The foot of a counter-top robot arm joins the counter to the first joint and takes in the cable; 4,000 are needed a year, for a place that is splashed and wiped. Measured from the counter and the arm's upright axis, it meets four M6 bolts at 45° to the front and two 5 mm dowels at 90° to it, all on a 110 mm circle, and above them the joint's 79 mm spigot, whose lower face sits at 82.95 mm, with ten radial M4 threads at 87.45 mm (the first 18° from the front) and a 4 mm dowel standing 3.7 mm out at the front; a 9 mm wide rubber ring on a 0.6 mm thick PTFE one, together 87 mm inside and 90 outside, covers that seam about a height of 87.85 mm. An 8 mm cable enters at the rear and needs three M4 screws inside for its clip, earth and screen, and a slipping brake can load the seam with 83 N m in twist or tilt.

Nearly every face is round about one axis, so I turn the base from 6061-T6 and anodise it, but leave the seats of earth and screen bare. A cone runs from a 128 mm foot to the joint's 90 mm.

The M6 heads sit in 11.5 mm wells, 18 mm above the counter. Where a well breaks out through the cone it would leave a feather edge, so a larger cutter takes that away from 23 mm up.

The floor is 10 mm thick, and its three M4 threads stay blind, so nothing leaks in from below. The cable hole is 12 mm wide for a rubber bush, then 10 mm.

At the top the spigot stops on a 1.5 mm wide seat. The neck round it is 4 mm thick. Its screw seats are sunk 2.3 mm, which hides the button heads under the rubber and leaves 1.7 mm to clamp. A slot in front takes the dowel, so the joint fits one way only.

The model, in CadQuery:

```python
"""Base."""

import cadquery as cq

SHOULDER_HEIGHT = 151.85
PITCH = {2: 0.4, 2.5: 0.45, 3: 0.5, 4: 0.7, 6: 1}
CLEAR = {2: 2.2, 2.5: 2.7, 3: 3.2, 4: 4.3, 6: 6.6}
POINT = 0.3  # length of a drill's point, in diameters
BAND_T = 1.5  # depth of the step that the rubber ring and the PTFE ring under it fill
SEAT_SINK = 0.4  # the socket's seat lies this far behind the shoulder
NECK_SHORT = 1.2  # the neck ends short of the ring's far edge
SEAT_W = 1.5  # width of the seat that a spigot stops on
SEAT_CUTTER = 5.556  # mills the seats of the screw heads in a neck
KEY_PLAY = 0.02
KEY_ROOM = 0.7
LEAD = 0.4  # lead-in chamfer


class Module:
    """One size of joint. Its origin is where its axis (z, toward the lid) meets its port's axis (x)."""

    def __init__(self, d, out, band, spigot, flange, seam_screw, seam_screws, sink):
        self.out = out
        self.band = band
        self.spigot = spigot
        self.seam_screw = seam_screw
        self.seam_screws = seam_screws
        self.r = d / 2
        self.step = self.r - BAND_T
        self.seat = -band / 2 - SEAT_SINK  # from the middle of a seam
        self.screw_z = self.seat + flange / 2
        self.neck_end = band / 2 - NECK_SHORT
        self.head_r = self.step - sink
        self.key_floor = self.screw_z - seam_screw[0] / 2 - KEY_ROOM


LARGE = Module(d=90, out=64, band=9, spigot=79, flange=9, seam_screw=(4, 8), seam_screws=10, sink=2.3)
BASE_D, BASE_FOOT, BASE_PCD, BOLT_SEAT, BOLT_WELL = 128, 14, 110, 18, 11.5
LIP_Z, LIP_OUT, LIP_CUTTER = 23, 11, 14.287  # the feather edge at the foot of each well is cut back
BASE_FLOOR, DOWEL_D, DOWEL_DEPTH, FLOOR_THREAD = 10, 5, 8.5, (6.4, 7.6)
DOWEL_SPOTS = ((0, BASE_PCD / 2), (0, -BASE_PCD / 2))
BASE_SEAM = SHOULDER_HEIGHT - LARGE.out
CABLE_D, CABLE_Z, CABLE_HOLE, BUSH_L = 8, 15.5, 12, 12
CLIP_AT = (-25, -11)
EARTH_AT = (8, 24)
SCREEN_AT = (10, -24)


def turned(section):
    """A half section of (radius, height) points, revolved about z."""
    return cq.Workplane("XZ").polyline(section).close().revolve(360, (0, 0, 0), (0, 1, 0))


def sleeve(outside, inside):
    """A turned piece from its outer and inner line, both running upward."""
    return turned(outside + inside[::-1])


def spread(count, start=0):
    return [start + 360 * k / count for k in range(count)]


def tapped(d, thread, drilled):
    """A blind tapped hole that goes down from the origin."""
    core = d - PITCH[d]
    return turned([(0, 1), (d / 2, 1), (d / 2, -thread), (core / 2, -thread), (core / 2, -drilled), (0, -drilled - POINT * core)])


def blind_hole(d, depth):
    """A drilled hole that goes up from the origin."""
    return turned([(0, -1), (d / 2, -1), (d / 2, depth), (0, depth + POINT * d)])


def seam_angles(j):
    return spread(j.seam_screws, 180 / j.seam_screws)


def socket_line(j):
    """The inside of a socket, from its seat to the neck's end, about the middle of the seam."""
    r = j.spigot / 2
    return [(r - SEAT_W, j.seat), (r, j.seat), (r, j.neck_end - LEAD), (r + LEAD, j.neck_end)]


def neck_line(j):
    return [(j.step, -j.band / 2), (j.step, j.neck_end - LEAD), (j.step - LEAD, j.neck_end)]


def lifted(line, z):
    return [(r, z + h) for r, h in line]


def neck_holes(j):
    """Clearance holes and head seats round a socket's neck, and the slot for the spigot's dowel."""
    d = j.seam_screw[0]
    half = (d + KEY_PLAY) / 2
    flank = [(half, j.key_floor), (half, j.neck_end - LEAD), (half + 2 * LEAD, j.neck_end + LEAD)]
    holes = (
        cq.Workplane("XY", origin=(0, 0, -j.band / 2))
        .polarArray(j.head_r + SEAT_CUTTER / 2, seam_angles(j)[0], 360, j.seam_screws)
        .slot2D(2 * d + SEAT_CUTTER, SEAT_CUTTER, 90)
        .extrude(j.band)
    )
    screw = cq.Workplane("YZ", origin=(j.head_r, 0, j.screw_z)).circle(CLEAR[d] / 2).extrude(-3)
    for a in seam_angles(j):
        holes = holes.union(screw.rotate((0, 0, 0), (0, 0, 1), a))
    key = (
        cq.Workplane("YZ", origin=(j.spigot / 2 - 1, 0, 0))
        .polyline(flank + [(-y, z) for y, z in flank[::-1]])
        .close()
        .extrude(j.r - j.spigot / 2)
    )
    return holes.union(key)


def base_lines():
    r, shoulder = BASE_D / 2, BASE_SEAM - LARGE.band / 2
    inside = lifted(socket_line(LARGE), BASE_SEAM)
    return ([(r - 0.5, 0), (r, 0.5), (r, BASE_FOOT - 2), (r - 0.6, BASE_FOOT + 2), (LARGE.r + 0.4, shoulder - 4), (LARGE.r, shoulder - 1.5), (LARGE.r, shoulder), *lifted(neck_line(LARGE), BASE_SEAM)],
            [(0, 0), (0, BASE_FLOOR), (inside[0][0], BASE_FLOOR), *inside])


def bolt_cut(d, z=0, out=0):
    """Upright cuts at the four bolts, from z upward."""
    return (
        cq.Workplane("XY", origin=(0, 0, z))
        .polarArray(BASE_PCD / 2 + out, 45, 360, 4)
        .circle(d / 2)
        .extrude(BASE_SEAM)
    )


base = (
    sleeve(*base_lines())
    .cut(bolt_cut(CLEAR[6]))
    .cut(bolt_cut(BOLT_WELL, BOLT_SEAT))
    .cut(bolt_cut(LIP_CUTTER, LIP_Z, LIP_OUT))
)

for x, y in DOWEL_SPOTS:
    base = base.cut(blind_hole(DOWEL_D, DOWEL_DEPTH).translate((x, y, 0)))

cable_at = (-BASE_D / 2, 0, CABLE_Z)
base = base.cut(cq.Workplane("YZ", origin=cable_at).circle(CABLE_D / 2 + 1).extrude(BASE_D / 2 - 30))
base = base.cut(blind_hole(CABLE_HOLE, BUSH_L).rotate((0, 0, 0), (0, 1, 0), 90).translate(cable_at))

for x, y in (CLIP_AT, EARTH_AT, SCREEN_AT):
    base = base.cut(tapped(4, *FLOOR_THREAD).translate((x, y, BASE_FLOOR)))

base = base.cut(neck_holes(LARGE).translate((0, 0, BASE_SEAM)))

result = base
```
